This is the wheel body between a forklift's gearbox hub and its press-on tyre. The tyre has a steel band 152 mm wide with a nominal bore of 266.7 mm, sold 0.4 mm under that size, and is pressed on from the truck's side. From that edge of the tyre, the hub's flat face lies 102 mm outward; it is 190 mm in diameter, with a 90 mm pilot 15 mm long and seven M14 threads on a 140 mm circle. The gearbox neck, 200 mm in diameter, reaches 77 mm into the wheel. One wheel carries up to 33 kN and 1,300 N m of torque on indoor concrete. The yearly need is 200.

The neck inside and the tyre outside leave a ring about 33 mm deep, so the wheel becomes a rim with an offset disc. I sand-cast it in ductile iron: turned from solid, most of the bar would be chips, and 200 a year pay for a pattern.

The rim is 19 to 23 mm thick and clears the neck by 10 mm or more. Its hollows widen toward both open ends, which lets the pattern draw. The disc is 19 mm thick, with pads that make it 25 at the bolts. The tyre's middle is 38.5 mm from the disc's, so 33 kN bend it with 1.27 kN m, roughly 108 MPa over a 196 mm width.

Tyre seat, pads and pilot are turned. The seat's first 20 mm are 1 mm smaller in diameter, so the tyre starts straight before it is pressed.

The model, in CadQuery:

```python
"""Drive wheel."""

import cadquery as cq

TYRE_W = 152
RIM_D = 266.7
HUB_PILOT, WHEEL_DISC, WHEEL_BOLT_R, WHEEL_BOLTS = 90, 25, 70, 7
WHEEL_PAD_Z, WHEEL_PAD_R, WHEEL_LEAD = 102, 96, 22
TYRE_FIT = 0.045


def wheel_hollow(s):
    """The cast faces of the wheel's outer (1) or inner side, from the rim to the pad."""
    r, pad = RIM_D / 2, WHEEL_PAD_Z + WHEEL_DISC * (s > 0)
    return [(r - 20, TYRE_W) if s > 0 else (r - 19, 0), (r - 23, pad - s * 3), (WHEEL_PAD_R + 2, pad - s * 3), (WHEEL_PAD_R, pad)]


def corners_at(x):
    """The hollows' corners at radius x, on both sides of the disc."""
    return cq.selectors.BoxSelector((x - 0.5, WHEEL_PAD_Z, -1), (x + 0.5, WHEEL_PAD_Z + WHEEL_DISC, 1))


r, disc, pilot = RIM_D / 2 + TYRE_FIT, WHEEL_PAD_Z, HUB_PILOT / 2
points = [
    (r - 2, 0),
    (r - 0.5, 1.5),
    (r - 0.5, WHEEL_LEAD - 2),
    (r, WHEEL_LEAD),
    (r, TYRE_W - 2),
    (r - 2, TYRE_W),
    *wheel_hollow(1),
    (pilot, disc + WHEEL_DISC),
    (pilot, disc + 1),
    (pilot + 1, disc),
    *wheel_hollow(-1)[::-1],
]
profile = (
    cq.Sketch()
    .polygon(points + points[:1])
    .vertices(corners_at(RIM_D / 2 - 23))
    .fillet(6)
    .reset()
    .vertices(corners_at(WHEEL_PAD_R + 2))
    .fillet(3)
    .reset()
)
wheel = cq.Workplane("XZ").placeSketch(profile).revolve(360, (0, 0, 0), (0, 1, 0))

holes = (
    cq.Workplane("XY", origin=(0, 0, disc))
    .polarArray(WHEEL_BOLT_R, 0, 360, WHEEL_BOLTS)
    .circle(15.5 / 2)
    .extrude(WHEEL_DISC)
)

result = wheel.cut(holes)
```
